In a drone's outrunner motor, this rotating cap joins magnet ring, shaft and propeller hub.

Datum: shaft axis, top of the upper bearing (inner ring 12 x 15.8 mm).
- Shaft: 12.03 mm, pressed in; the underside of its head is 11 mm up and takes the thrust.
- Magnet ring: 84.6 mm inside, 87 outside, top face 5 mm up, bonded.
- Coils below: 3 mm up, out to radius 38; laminations reach radius 40.5, 0.5 mm up.
- The bearing housing is 21 mm inside and 2 mm up.
- Propeller hub: sits level with the shaft head's underside, on four M3 screws at (±7.5, ±9). Two 13 mm bosses reach 4 mm below its seat at (0, ±26).

Up to 4440 rpm, 5 N m and 150 N of lift. The coils need air. Wet and dusty; 2,000 a year.

At 4440 rpm the magnet ring, shaft and hub must run true to each other. So the bell is die-cast in A380, its ring spigot and shaft bore are turned in one chucking, and the hub's seat is faced from that spigot. It is balanced with shaft and ring on.

The 12 mm bore is 11 mm long and grips the shaft with 0.03 mm of interference. A narrow neck reaches down to the bearing's inner ring without touching the housing.

The top is 3 mm thick and clears the coils by 3 to 5 mm. Round the neck it is 6 mm thick, to give the four M3 screws their thread. They carry 5 N m at a radius of 11.7 mm, about 107 N each.

Twenty vents run from the flat top out over the shoulder, so air leaves above the coils. Two 13.9 mm holes let the hub's bosses drop in. A spigot 84.56 mm across and 2.5 mm deep centres the magnet ring, with room for glue.

The model, in build123d:

```python
"""Motor bell. The vented cap that joins shaft, magnet ring and hub; with shaft and ring on, it is balanced to G6.3 with putty under the rim. The datum, the top of the upper bearing, is at z = 58."""

import math
from collections import namedtuple
from build123d import *

TAP_DRILL = {3: 2.5, 4: 3.3, 5: 4.2, 6: 5, 8: 6.8}
POD_PAD_Z = 23.5
MOTOR_D = 87
BEARING = (12, 24, 6)  # 6901
BEARING_Z = (POD_PAD_Z, 52)
BASE_TOP = 60
RING_Z, RING_BORE = (37.7, 63), 84.6
BELL_TOP, BELL_VENTS = 69, 20
HUB_SCREWS = [(x, y) for x in (-7.5, 7.5) for y in (-9, 9)]
PIVOT_R = 26
PIVOT_BOSS = (13, 4)


def sin(degrees):
    return math.sin(math.radians(degrees))


def tan(degrees):
    return math.tan(math.radians(degrees))


def level(z, down=False):
    """A level sketch plane at that height; down turns it over about x."""
    return Plane((0, 0, z), (1, 0, 0), (0, 0, -1 if down else 1))


def rect(x0, x1, y0, y1, r=0):
    return [(x0, y0, r), (x1, y0, r), (x1, y1, r), (x0, y1, r)]


def anticlockwise(corners):
    corners = [(*c, 0)[:3] for c in corners]
    area = sum(a[0] * b[1] - b[0] * a[1] for a, b in zip(corners, corners[1:] + corners[:1]))
    return corners if area > 0 else corners[::-1]


def inset(corners, by):
    """The outline moved inward, its corner radii kept concentric."""
    corners, moved = anticlockwise(corners), []
    for a, (x, y, r), b in zip(corners[-1:] + corners, corners, corners[1:] + corners[:1]):
        p, q = Vector(x - a[0], y - a[1]).normalized(), Vector(b[0] - x, b[1] - y).normalized()
        shift = Vector(-p.Y - q.Y, p.X + q.X) * (by / (1 + p.dot(q)))
        moved.append((x + shift.X, y + shift.Y, r and max(r - math.copysign(1, p.cross(q).Z) * by, 0.3)))
    return moved


def outline(corners, plane=Plane.XY):
    """A sketch through corners (x, y) or (x, y, radius)."""
    corners, spans = anticlockwise(corners), []
    for a, (x, y, r), b in zip(corners[-1:] + corners, corners, corners[1:] + corners[:1]):
        at = Vector(x, y)
        p, q = (Vector(a[:2]) - at).normalized(), (Vector(b[:2]) - at).normalized()
        half = p.get_angle(q) / 2
        spans.append((at + p * (r / tan(half)), at + (p + q).normalized() * (r / sin(half) - r), at + q * (r / tan(half))) if r else (at,))
    with BuildSketch(plane) as sketch:
        with BuildLine():
            for span, following in zip(spans, spans[1:] + spans[:1]):
                if len(span) > 1:
                    ThreePointArc(*span)
                if (following[0] - span[-1]).length > 1e-6:
                    Line(span[-1], following[0])
        make_face()
    return sketch.sketch


def pad(plane, corners, height, draft=0, mode=Mode.ADD):
    """Extrudes an outline; with draft it narrows as it rises."""
    if draft:
        return loft([outline(corners, plane), outline(inset(corners, height * tan(draft)), plane.offset(height))], ruled=True, mode=mode)
    return extrude(outline(corners, plane), height, dir=plane.z_dir, mode=mode)


def turned(profile, at=(0, 0, 0), axis=(0, 0, 1), mode=Mode.ADD):
    """Revolves (radius, height) corners about an axis."""
    frame = Plane(at, z_dir=axis)
    return revolve(outline(profile, Plane(at, frame.x_dir, -frame.y_dir)), Axis(at, axis), mode=mode)


def peg(at, axis, d, height, draft=0, mode=Mode.ADD):
    return turned([(0, 0), (d / 2, 0), (d / 2 - height * tan(draft), height), (0, height)], at, axis, mode)


Drilling = namedtuple("Drilling", "at along d depth tap thread", defaults=(0, 0))
Z = Vector(0, 0, 1)


def tapped(at, way, size, thread, depth=None):
    return Drilling(tuple(at), tuple(way), TAP_DRILL[size], depth or thread + 2, size, thread)


def drill(holes):
    """Cuts drilled and tapped holes, each with its drill's point."""
    cutters = []
    for h in holes:
        mouth = [(h.tap / 2, -1), (h.tap / 2, h.thread), (h.d / 2, h.thread)] if h.tap else [(h.d / 2, -1)]
        cutters.append(turned([(0, -1), *mouth, (h.d / 2, h.depth), (0, h.depth + 0.3 * h.d)], h.at, h.along, Mode.PRIVATE))
    add(cutters, mode=Mode.SUBTRACT)


STOCK = 0.5  # left on a casting's turned faces
BELL_HOLES = [tapped((x, y, BELL_TOP), -Z, 3, 7.5) for x, y in HUB_SCREWS]
BEARING_TOP = BEARING_Z[1] + BEARING[2]
BELL_SPIGOT = RING_BORE - 0.04


def vents(count, top, window, depth):
    vent = pad(level(top + 1, down=True), window, depth + 1, 2, Mode.PRIVATE)
    return [Rot(0, 0, 360 * k / count) * vent for k in range(count)]


def bell_vents():
    """They run out over the shoulder as notches; with the two holes that the hub's bosses drop into."""
    holes = [peg((0, s * PIVOT_R, BELL_TOP + 1), -Z, PIVOT_BOSS[0] + 0.9, 6, 2, Mode.PRIVATE) for s in (1, -1)]
    return vents(BELL_VENTS, BELL_TOP, rect(35.5, 40.2, -4.6, 4.6, 1.2), 8) + vents(BELL_VENTS, BELL_TOP, rect(38, 45, -4.3, 4.3), 4.5) + holes


cast = False

rim, spigot, shaft, stock = MOTOR_D / 2, BELL_SPIGOT / 2, BEARING[0] / 2, STOCK * cast
seat = RING_Z[1]
with BuildPart() as bell:
    turned([(shaft - stock, BEARING_TOP - stock), (7.5, BEARING_TOP - stock), (7.8, BASE_TOP + 1), (9.5, seat), (16, seat), (18, BELL_TOP - 3), (36, BELL_TOP - 3), (40.4, seat),
            (40.5, seat - 2.5), (spigot + stock, seat - 2.5), (spigot + stock, seat - stock), (rim, seat - stock), (rim - 0.1, seat + 0.5),
            (rim - 1, BELL_TOP - 1), (rim - 2 - stock, BELL_TOP + stock), (shaft - 1.7 * stock, BELL_TOP + stock)])
    add(bell_vents(), mode=Mode.SUBTRACT)
    if not cast:
        drill(BELL_HOLES)

result = bell.part
```
